This rear half of a robot's chest holds a service panel with an emergency stop button, which people may strike with 100 N. Depths are behind the shoulder axis, at 1,254 mm above the floor: the front half begins at 0 and offers M4 threads at x ±118, z 1,052 and x ±100, z 1,308; the panel, 164 × 160 mm, lies upright at 112 mm, centred at z 1,135, with M4 screws on 148 × 144 mm and fittings behind it that fill 134 × 119 mm; below, the top of a waist ring crosses the neck's upright centreline, at depth 4 mm, at z 1,008 and rises 10 degrees to the rear. The chest half must come off from behind without disturbing the arms, whose 44 mm hubs leave at each side; a neck collar, 125.4 mm across where it enters the top on that centreline, rests there loosely and may be lifted a little. The workshop builds 12 a year.

Removal from behind settles the fastening. Four 15 mm sleeves run through the shell to the joint, and screws go down their 9 mm bores to clamp 6 mm of material against the front half. A blow on the stop button presses the two halves together, so the screws do not have to resist it.

The panel sits on a flat pad 9 mm thick, deep enough for M4 inserts in holes 7 mm deep. Its opening is 152 × 128 mm, which passes the fittings and still leaves a rim under the panel.

The rest is a 3 mm PETG skin, printed neck end down, with half-round cut-outs for hubs and collar. Its foot follows the waist ring's slope, 0.3 mm clear, so it draws back and up at 10 degrees.

The model, in build123d:

```python
"""Chest back, as it stands on the robot: x to its left, y to its rear, z up from the floor.

y = 0 is the neck's centreline. The shoulder axis, where depths begin, lies at y = -4, so a depth is y + 4.
"""

import math
from bisect import bisect
from collections import namedtuple
from functools import cache
from itertools import accumulate
from build123d import *

X, Y, Z = Vector(1, 0, 0), Vector(0, 1, 0), Vector(0, 0, 1)
SIDES = (1, -1)  # left, right
CUT, KEEP = Mode.SUBTRACT, Mode.INTERSECT
FAR = 900  # beyond any shell
WALL = 3
GAP = 0.3
COARSE = {3: 3.6, 4: 4.8, 6: 7}
INSERT_L = 6  # heat-set inserts, M4
TORSO_ROWS = [
    (534, 146, -185, 143, 2.5, 2.8, 0), (580, 145, -169, 132, 2.4, 2.8, 0), (620, 145, -152, 128, 2.4, 2.8, 0),
    (680, 147, -133, 128, 2.3, 2.8, 0), (740, 150, -118, 137, 2.3, 2.8, 0), (820, 150, -107, 157, 2.3, 2.8, 0),
    (880, 142, -102, 154, 2.4, 2.8, 0), (930, 137, -99, 134, 2.7, 2.8, 0), (970, 136, -114, 121, 2.7, 2.8, 0),
    (1005, 138, -152, 116, 2.6, 2.8, 0), (1045, 145, -207, 115, 2.6, 2.8, 0), (1085, 153, -243, 117, 2.6, 2.8, 0),
    (1130, 162, -219, 118, 2.6, 2.8, 0), (1180, 172, -190, 117, 2.6, 2.8, 0), (1237, 182, -160, 112, 2.6, 2.8, 0),
    (1280, 182, -126, 100, 2.6, 2.7, 0), (1308, 168, -98, 86, 2.5, 2.5, 0), (1328, 128, -77, 74, 2.3, 2.3, 0),
    (1343, 72, -66, 66, 2, 2, 0)]
CHEST_TOP = TORSO_ROWS[-1][0]
WAIST_Z, WAIST_SLOPE, WAIST_H = 1001, 10, 14
CHEST_PROFILE = [(-260, 500), (-260, 915), (-102, 915), (-102, 1006), (-181, 1083), (-131, 1240), (-70, 1326), (-70, 1400),
                 (108, 1400), (108, 1045), (200, 1000), (200, 500)]  # flats of pod, chin, screen, breast and back
SCREEN_UP = 89
SCREEN_BODY = (204, 124, 26)
SCREEN_POSTS = (226, 60)
DEPTH_UP = 48
DEPTH_W = 134
DEPTH_H = 36
SOCKET_ROWS = [(125, 1230, 88), (172, 1249, 65), (197, 1254, 56)]  # shoulder socket: x, height of the centre, radius
BACK_Z, BACK_W, BACK_H, BACK_SCREWS = 1135, 164, 160, (148, 144)  # back panel
CHEST_POSTS, CHEST_TIES = [(128, 1168), (128, 1140)], [(118, 1052), (100, 1308)]
NECK_R = 61
ARM_Y = -4
SHOULDER_Z = 1254
Servo = namedtuple("Servo", "d length pilot out bore out_pcd front_pcd rear_pcd m")
BIG = Servo(70, 54, 52, 44, 12, 28, 61, 48, 4)
PLATE_T = 5
BEAM_X = 150
APRON_Y = -57


def frame(point, way=Z, across=None):
    """A plane at a point, square to a direction."""
    way = Vector(way)
    return Plane(Vector(point), across or (X if abs(way.normalized().X) < 0.9 else Y), way)


def grid_of(w, l):
    return [(i * w / 2, j * l / 2) for i in SIDES for j in SIDES]


def both(points):
    """An outline's left half, and its mirror image."""
    return [*points, *((-x, y) for x, y in reversed(points))]


def polygon(points, radius=0):
    face = Face(Wire.make_polygon([Vector(*p) for p in points]))
    face = face if face.normal_at().Z > 0 else Face(Wire.make_polygon([Vector(*p) for p in reversed(points)]))
    return face.fillet_2d(radius, face.vertices()) if radius else face


def rounded(w, l, radius):
    return polygon([(w / 2, l / 2), (-w / 2, l / 2), (-w / 2, -l / 2), (w / 2, -l / 2)], radius)


def prism(plane, face, start, end):
    return Solid.extrude(plane.offset(start) * face, plane.z_dir * (end - start))


def rod(plane, d, start, end, spot=(0, 0)):
    return Solid.make_cylinder(d / 2, abs(end - start), Plane(plane.from_local_coords((*spot, min(start, end))), plane.x_dir, plane.z_dir))


def block(xs, ys, zs):
    return Solid.make_box(*(abs(b - a) for a, b in (xs, ys, zs)), Plane((min(xs), min(ys), min(zs))))


def holes(plane, spots, d, depth, sunk=0):
    """Drills the part in hand from a plane; sunk is the diameter of a 90 degree countersink."""
    tools = [rod(plane, d, -depth, 0, spot) for spot in spots]
    add(tools, mode=CUT)
    if sunk:
        add([Solid.make_cone(sunk / 2, 0, sunk / 2, Plane(plane.from_local_coords(spot), plane.x_dir, -plane.z_dir)) for spot in spots], mode=CUT)


def oval(half, front, back, n_front=2.0, n_back=2.0, mid=0, count=8):
    """Points round a section, from the middle of its back. n: 2 is an ellipse, 4 nearly square."""
    points = []
    for k in range(4 * count):
        c, s = math.cos(a := math.pi / 2 * (1 + k / count)), math.sin(a)
        n, reach = (n_back, back - mid) if s > 0 else (n_front, mid - front)
        r = (abs(c) ** n + abs(s) ** n) ** (-1 / n)
        points.append(Vector(half * r * c, mid + reach * r * s))
    return points


def loop(points, plane):
    return Wire([Edge.make_spline([plane.from_local_coords(p) for p in points], periodic=True, parameters=list(range(len(points) + 1)))])


def blend(rows, z):
    """The sizes at any height, on curves that pass through the rows and never overshoot them."""
    k = min(max(bisect([r[0] for r in rows], z) - 1, 0), len(rows) - 2)
    h = rows[k + 1][0] - rows[k][0]
    t, sizes = (z - rows[k][0]) / h, []
    for i in range(1, len(rows[0])):
        rates = [(rows[j + 1][i] - rows[j][i]) / (rows[j + 1][0] - rows[j][0]) for j in (max(k - 1, 0), k, min(k + 1, len(rows) - 2))]
        p, q = (2 * a * b / (a + b) if a * b > 0 else 0 for a, b in zip(rates, rates[1:]))
        sizes.append((1 + 2 * t) * (1 - t) ** 2 * rows[k][i] + t * (1 - t) ** 2 * h * p + t * t * (3 - 2 * t) * rows[k + 1][i] + t * t * (t - 1) * h * q)
    return sizes


def torso_section(z):
    return oval(*blend(TORSO_ROWS, z), count=10)


def contour(section, z, grow=0):
    """The outline at a height, of the surface that lies so far outside the skin."""
    here, low, high = section(z), section(z - 2), section(z + 2)
    points = []
    for k, p in enumerate(here):
        out = (here[(k + 1) % len(here)] - here[k - 1]).cross(Z).normalized()
        points.append(p + out * grow * math.hypot(1, (high[k] - low[k]).dot(out) / 4))
    return loop(points, Plane.XY.offset(z))


@cache
def skin(section, z0, z1, count, grow=0):
    """A smooth solid between two heights; its sections crowd where the surface lies flat."""
    fine = [z0 + (z1 - z0) * k / 200 for k in range(201)]
    outlines = [section(z) for z in fine]
    run = [0, *accumulate(math.hypot(fine[1] - z0, 0.5 * max((q - p).length for p, q in zip(a[::4], b[::4]))) for a, b in zip(outlines, outlines[1:]))]
    levels = [fine[min(bisect(run, run[-1] * k / count + 1e-9) - 1, 200)] for k in range(count + 1)]
    return Solid.make_loft([contour(section, z, grow) for z in levels])


def slope(a, b, up):
    """A plane on the flat between two corners of the chest's profile, so far up from the first."""
    a, b = Vector(0, *a), Vector(0, *b)
    along = (b - a).normalized()
    return frame(a + along * up, X.cross(along))


SCREEN, DEPTH = slope(*CHEST_PROFILE[4:6], SCREEN_UP), slope(*CHEST_PROFILE[3:5], DEPTH_UP)
BACK = frame((0, CHEST_PROFILE[8][0], BACK_Z), Y, -X)
WAIST = frame((0, 0, WAIST_Z), Z.rotate(Axis.X, WAIST_SLOPE))


def chest_skin(grow=0):
    return skin(torso_section, WAIST_Z - 40, CHEST_TOP + (grow < 0), 28, grow)


def chest_flats(inset=0):
    corners = [Vector(*p) for p in CHEST_PROFILE]
    inward = [(b - a).normalized().cross(Z) for a, b in zip(corners, corners[1:] + corners[:1])]
    moved = [p + (a + b) * (inset / (1 + a.dot(b))) for p, a, b in zip(corners, inward[-1:] + inward, inward)]
    return prism(Plane.YZ, polygon([(p.X, p.Y) for p in moved]), -FAR, FAR)


def waist_layer(low, high):
    return prism(WAIST, rounded(FAR, FAR, 0), low, high)


def shoulder_socket(side, inset=0):
    return Solid.make_loft([Wire.make_circle(r - inset, frame((side * (x - inset), ARM_Y, z), X)) for x, z, r in SOCKET_ROWS])


@cache
def chest_shell():
    """Both halves of the chest in one."""
    seam, posts, ties = frame((0, ARM_Y, 0), -Y), both(CHEST_POSTS), both(CHEST_TIES)
    with BuildPart() as room:
        add(chest_skin(-WALL))
        add(chest_flats(WALL), mode=KEEP)
        add([shoulder_socket(side, WALL) for side in SIDES])
        add([rod(seam, 14, ARM_Y - APRON_Y + PLATE_T, FAR, spot) for spot in posts], mode=CUT)
        add([rod(seam, 15, -FAR, FAR, spot) for spot in ties], mode=CUT)
        add([rod(SCREEN, 12, -SCREEN_BODY[2], 1, spot) for spot in grid_of(*SCREEN_POSTS)], mode=CUT)
        add(prism(BACK, rounded(BACK_W + 2 * WALL, BACK_H + 2 * WALL, 10), -9, 20), mode=CUT)
    with BuildPart() as shell:
        add(chest_skin())
        add(chest_flats(), mode=KEEP)
        add([shoulder_socket(side) for side in SIDES])
        add(prism(BACK, rounded(BACK_W, BACK_H, 8), -9, 0))
        add(room.part, mode=CUT)
        add(waist_layer(-FAR, WAIST_H / 2 + GAP), mode=CUT)
        add(rod(Plane.XY, 2 * NECK_R + 4, CHEST_TOP - 40, CHEST_TOP + 5), mode=CUT)
        add(rod(frame((0, ARM_Y, SHOULDER_Z), X), BIG.out + 6, -FAR, FAR) - block((-BEAM_X, BEAM_X), (-FAR, FAR), (0, 2 * FAR)), mode=CUT)
        add(prism(SCREEN, rounded(SCREEN_BODY[0] + 1, SCREEN_BODY[1] + 1, 3), -10, 1), mode=CUT)
        add(prism(DEPTH, rounded(DEPTH_W - 8 + 2 * GAP, DEPTH_H - 6 + 2 * GAP, 14), -10, 1), mode=CUT)
        add(prism(BACK, rounded(BACK_W - 12, BACK_H - 32, 6), -12, 1), mode=CUT)
        holes(BACK, grid_of(*BACK_SCREWS), 5, INSERT_L + 1)
        holes(SCREEN.offset(INSERT_L + 3 - SCREEN_BODY[2]), grid_of(*SCREEN_POSTS), 5, INSERT_L + 3)
        holes(frame((0, APRON_Y - PLATE_T, 0), Y, -X), posts, 5, INSERT_L + 3)
        holes(seam.offset(INSERT_L + 3), ties, 5, INSERT_L + 3)
        holes(seam, ties, COARSE[4], 6)
        holes(seam.offset(-6), ties, 9, FAR)
    return shell.part


y0 = ARM_Y
y1 = FAR

with BuildPart() as half:
    add(chest_shell())
    add(block((-FAR, FAR), (y0, y1), (0, 2 * FAR)), mode=KEEP)

result = half.part
```
